- Carries one finger of a two-jaw gripper and slides 10 mm outward. Closed position: x from the gripper's centre, z from the guide's floor.
- Guide: T-slot 26.4 x 12, then a 14 mm neck up to z 19, covered to x 15; it ends at x 50. Play about 0.03.
- Drive: a wedge hook, flange 10.5 wide and 4 thick on a 5 mm web 4 long. Its outer face passes x 14.75, z 5.6 and leans inward going up, 37.6° from vertical. The wedge rises 13.
- Finger: 8 H7 key at x 34, M6 at x 24 and 44, seat at z 23.
- Sensor target's holder below: 9.8 wide, top at z 6.2, ribs 11.7 wide at z 2 to 3.8, from x 27.5 outward; its screw reaches x 23.3. An M5 screw at x 34 pegs it.
- Hook pull 633 N, double if one jaw grips alone; 232 N on a 100 mm finger.
- Greased, dusty air. 2,000 a year.

The hook decides the material. Its slot is 10.8 wide in a 13.94 neck, so the walls are 1.57 mm outside the undercuts and see about 300 MPa there, or 600 if one jaw grips alone. Case-hardened 16MnCr5 carries that and gives a hard sliding face. The jaw is milled from flat bar, hardened, ground on its guide faces and nickel plated.

No grinding wheel reaches inside the T-slot, so it is milled to size with 0.06 mm on each working face. Small undercuts at the neck's root let the wheel run out on the guide faces.

Two 12 mm pads flank the key slot, which is ground to 8.014, near the top of H7, so that plating brings it to the middle. The finger threads are tapped 12 deep, and their drill points stop about 1.2 mm above the holder's channel. That channel and its side grooves are open at the outer end, so the holder slides in.

The part in FreeCAD (millimetres):

```python
"""Jaw."""

import math

import FreeCAD as App
import Part
from FreeCAD import Vector

JAW_STROKE = 10
PISTON_STROKE = 13
SLOPE = JAW_STROKE / PISTON_STROKE
PORT_THREAD = 9.728
TAP_DRILL = {2.5: 2.05, 3: 2.5, 4: 3.3, 5: 4.2, 6: 5, PORT_THREAD: 8.8}
DRILL_ANGLE = 140
EDGE = 0.3  # broken edges and lead-ins
BODY_L, BODY_W, BODY_H = 100, 50, 51
GUIDE_Z = 32
GUIDE_H = 12
NECK_W = 14
GUIDE_PLAY = 0.06  # half of it is left after coating
POCKET_Z = 31
WEDGE_Z = POCKET_Z + 0.3  # underside of the head, jaws closed
WEDGE_H = 6.3
WEDGE_TOP_L = 29.5
HOOK_W, HOOK_T = 10.5, 4  # the flange of each hook
WEB_W, WEB_L, WEB_R = 5, 4, 0.5  # the web behind it, with rounded roots
JAW_NOSE, JAW_END = 0.5, BODY_L / 2
JAW_H, JAW_W = 23, 26
JAW_NECK_W = NECK_W - GUIDE_PLAY
JAW_SOLE, JAW_SHOULDER = GUIDE_PLAY / 2, GUIDE_H - GUIDE_PLAY / 2
NOSE_H = BODY_H - GUIDE_Z - 0.4
JAW_EDGE = 0.4
UNDERCUT_DEPTH, UNDERCUT_H, UNDERCUT_Z = 0.2, 1, JAW_SHOULDER + 0.1  # grinding relief at the root of the neck
NOSE_LEAD = 0.6  # lead-in to the guide
PAD_L, KEY_W, KEY_DEPTH = 12, 8, 3.5
KEY_SLOT_W = KEY_W + 0.014  # as ground; the nickel brings it to the middle of H7
KEY_X = JAW_END - PAD_L - KEY_W / 2
PAD_XS = [KEY_X + side * (KEY_W + PAD_L) / 2 for side in (-1, 1)]
FINGER_THREAD = 6
FINGER_TAP, FINGER_DRILL = 12, 14.5
END_HOLE_D, END_HOLE_Y, END_HOLE_Z = 2.5, 11.6, 8.3
END_HOLE_DEPTH = 5
HOOK_PLAY, HOOK_ROOM = 0.06, 0.15  # on each working face; beside the flange
SLOT_W = HOOK_W + 2 * HOOK_ROOM
LIP_DEPTH = HOOK_T + WEB_L - 0.3  # from the ramp to the jaw's slanted end
LIP_TIP_Z = 17  # the lips end in a flat
MOUTH_X = WEDGE_TOP_L / 2 - (GUIDE_Z + NOSE_H - WEDGE_Z - WEDGE_H) * SLOPE  # where the ramp meets the top of the nose
MOUTH_LEAD, MOUTH_R = 0.5, 0.8  # lead-in round the mouth of the T-slot
CHANNEL_W, CHANNEL_H = 10, 6.4
CHANNEL_X, CHANNEL_R = 22.5, 2.2  # inner end of the holder's channel
CHANNEL_ROOT = 0.5  # radius under its roof
GROOVE_W, GROOVE_H, GROOVE_Z = 12, 2, 2
GROOVE_X, GROOVE_R = 25, 4.3  # inner end of the side grooves
LOCK_SCREW = 5


def pair(pitch):
    return [-pitch / 2, pitch / 2]


def facing(at, outward):
    """A place on a face, with its z out of the metal."""
    return App.Placement(at, App.Rotation(Vector(0, 0, 1), outward))


def ramp_plane(top_z):
    """Square to the right ramp at the wedge's top edge: x across the hook, y out of the ramp, z down along it."""
    rotation = App.Rotation(
        Vector(0, 1, 0),
        Vector(PISTON_STROKE, 0, JAW_STROKE),
        Vector(JAW_STROKE, 0, -PISTON_STROKE),
        "ZXY",
    )
    return App.Placement(Vector(WEDGE_TOP_L / 2, 0, top_z), rotation)


JAW_RAMP = ramp_plane(WEDGE_Z + WEDGE_H - GUIDE_Z)


def ramp_box(width, height, top):
    """A long box along the ramp, with its upper side at y = top."""
    box = Part.makeBox(width, height, 2 * JAW_END, Vector(-width / 2, top - height, -JAW_END))
    return box.transformed(JAW_RAMP.toMatrix())


def rounded_rectangle(center, length, width, radius):
    """A horizontal wire with rounded corners."""
    arcs = []
    for i, (sx, sy) in enumerate([(1, 1), (-1, 1), (-1, -1), (1, -1)]):
        corner = center + Vector(sx * (length / 2 - radius), sy * (width / 2 - radius), 0)
        arcs.append(Part.makeCircle(radius, corner, Vector(0, 0, 1), 90 * i, 90 * (i + 1)))
    edges = []
    for arc, following in zip(arcs, arcs[1:] + arcs[:1]):
        edges += [arc, Part.makeLine(arc.Vertexes[-1].Point, following.Vertexes[0].Point)]
    return Part.Wire(edges)


def stepped_hole(*steps, mouth=0, point=True):
    """What a hole takes away below z = 0: (diameter, depth) for each step, a countersunk mouth and the drill's point."""
    first = steps[0][0]
    z = -(mouth - first) / 2 if mouth else 0
    outline = [(0, 0), (mouth / 2, 0)] if mouth else [(0, 0)]
    for d, depth in steps:
        outline += [(d / 2, z), (d / 2, -depth)]
        z = -depth
    outline.append((0, z - d / 2 / math.tan(math.radians(DRILL_ANGLE / 2)) if point else z))
    profile = Part.makePolygon([Vector(x, 0, z) for x, z in outline + outline[:1]])
    return Part.Face(profile).revolve(Vector(0, 0, 0), Vector(0, 0, 1), 360)


def tapped_hole(thread, tap_depth, drill_depth, mouth=0):
    return stepped_hole((thread, tap_depth), (TAP_DRILL[thread], drill_depth), mouth=mouth)


outward = Vector(1, 0, 0)

# Flanges, neck and two pads with the key slot between them
y, e = JAW_W / 2, JAW_EDGE
outline = [
    (-y + e, JAW_SOLE), (y - e, JAW_SOLE), (y, JAW_SOLE + e), (y, JAW_SHOULDER - e),
    (y - e, JAW_SHOULDER), (-y + e, JAW_SHOULDER), (-y, JAW_SHOULDER - e), (-y, JAW_SOLE + e),
]
flanges = Part.Face(Part.makePolygon([Vector(JAW_NOSE, y, z) for y, z in outline + outline[:1]]))
flanges = flanges.extrude(Vector(JAW_END - JAW_NOSE, 0, 0))
neck = Part.makeBox(JAW_END - JAW_NOSE, JAW_NECK_W, NOSE_H - JAW_SOLE, Vector(JAW_NOSE, -JAW_NECK_W / 2, JAW_SOLE))
pads_l = 2 * PAD_L + KEY_W
pads = Part.makeBox(pads_l, JAW_NECK_W, JAW_H - NOSE_H, Vector(KEY_X - pads_l / 2, -JAW_NECK_W / 2, NOSE_H))
key_slot = Part.makeBox(
    KEY_SLOT_W, JAW_NECK_W, KEY_DEPTH, Vector(KEY_X - KEY_SLOT_W / 2, -JAW_NECK_W / 2, JAW_H - KEY_DEPTH)
)
jaw = flanges.multiFuse([neck, pads]).removeSplitter().cut(key_slot).removeSplitter()
jaw = jaw.makeChamfer(JAW_EDGE, [e for e in jaw.Edges if abs(e.CenterOfMass.z - JAW_H) < 1e-4])
for y in pair(JAW_NECK_W):
    jaw = jaw.cut(
        Part.makeBox(BODY_L, 2 * UNDERCUT_DEPTH, UNDERCUT_H, Vector(-BODY_L / 2, y - UNDERCUT_DEPTH, UNDERCUT_Z))
    )
for x, lead in [(JAW_NOSE, NOSE_LEAD), (JAW_END, JAW_EDGE)]:
    for y in pair(JAW_NECK_W):
        corners = [(x + lead, y), (x, y + lead), (x - lead, y), (x, y - lead), (x + lead, y)]
        diamond = Part.Face(Part.makePolygon([Vector(px, py, UNDERCUT_Z) for px, py in corners]))
        jaw = jaw.cut(diamond.extrude(Vector(0, 0, NOSE_H)))

# Slanted end and the T-slot for the wedge's hook
jaw = jaw.cut(ramp_box(BODY_W, JAW_H, -LIP_DEPTH))
jaw = jaw.cut(ramp_box(SLOT_W, HOOK_T + 2 * HOOK_PLAY, HOOK_PLAY))
jaw = jaw.cut(ramp_box(WEB_W + 2 * WEB_R, LIP_DEPTH, 0))

# Blunt tips on the lips, and the lead-in round the slot's mouth
jaw = jaw.cut(
    Part.makeBox(HOOK_T, SLOT_W, NOSE_H - LIP_TIP_Z, Vector(JAW_NOSE - HOOK_T / 2, -SLOT_W / 2, LIP_TIP_Z))
)
mouth_l, mouth_w = 2 * (MOUTH_X + MOUTH_LEAD), SLOT_W + 2 * MOUTH_LEAD
depth = MOUTH_LEAD + 0.1
mouth = Part.makeLoft(
    [
        rounded_rectangle(Vector(0, 0, NOSE_H), mouth_l, mouth_w, MOUTH_R),
        rounded_rectangle(Vector(0, 0, NOSE_H - depth), mouth_l - 2 * depth, mouth_w - 2 * depth, MOUTH_R - depth),
    ],
    True,
    True,
)
jaw = jaw.cut(mouth).removeSplitter()

# Channel for the target's holder, with a groove in each side
channel = rounded_rectangle(Vector(JAW_END, 0, 0), 2 * (JAW_END - CHANNEL_X), CHANNEL_W, CHANNEL_R)
jaw = jaw.cut(Part.Face(channel).extrude(Vector(0, 0, CHANNEL_H)))


def channel_edges(shape, z):
    """The channel's edges at a height, without those in the jaw's end."""
    return [
        e
        for e in shape.Edges
        if abs(e.CenterOfMass.z - z) < 1e-4
        and CHANNEL_X - 1 < e.CenterOfMass.x < JAW_END - 1
        and abs(e.CenterOfMass.y) < CHANNEL_W / 2 + 0.1
    ]


jaw = jaw.makeChamfer(JAW_EDGE, channel_edges(jaw, JAW_SOLE))
jaw = jaw.makeFillet(CHANNEL_ROOT, channel_edges(jaw, CHANNEL_H))
groove = rounded_rectangle(Vector(JAW_END, 0, GROOVE_Z), 2 * (JAW_END - GROOVE_X), GROOVE_W, GROOVE_R)
jaw = jaw.cut(Part.Face(groove).extrude(Vector(0, 0, GROOVE_H)))

# Finger threads, lock screw and the two holes in the end
for x in PAD_XS:
    hole = tapped_hole(FINGER_THREAD, FINGER_TAP, FINGER_DRILL, FINGER_THREAD + EDGE)
    jaw = jaw.cut(hole.translated(Vector(x, 0, JAW_H)))
jaw = jaw.cut(Part.makeCylinder(LOCK_SCREW / 2, JAW_H, Vector(KEY_X, 0, 0)))
for y in pair(END_HOLE_Y):
    hole = stepped_hole((END_HOLE_D, END_HOLE_DEPTH))
    jaw = jaw.cut(hole.transformed(facing(Vector(JAW_END, y, END_HOLE_Z), outward).toMatrix()))

result = jaw.removeSplitter()
Part.show(result)
```
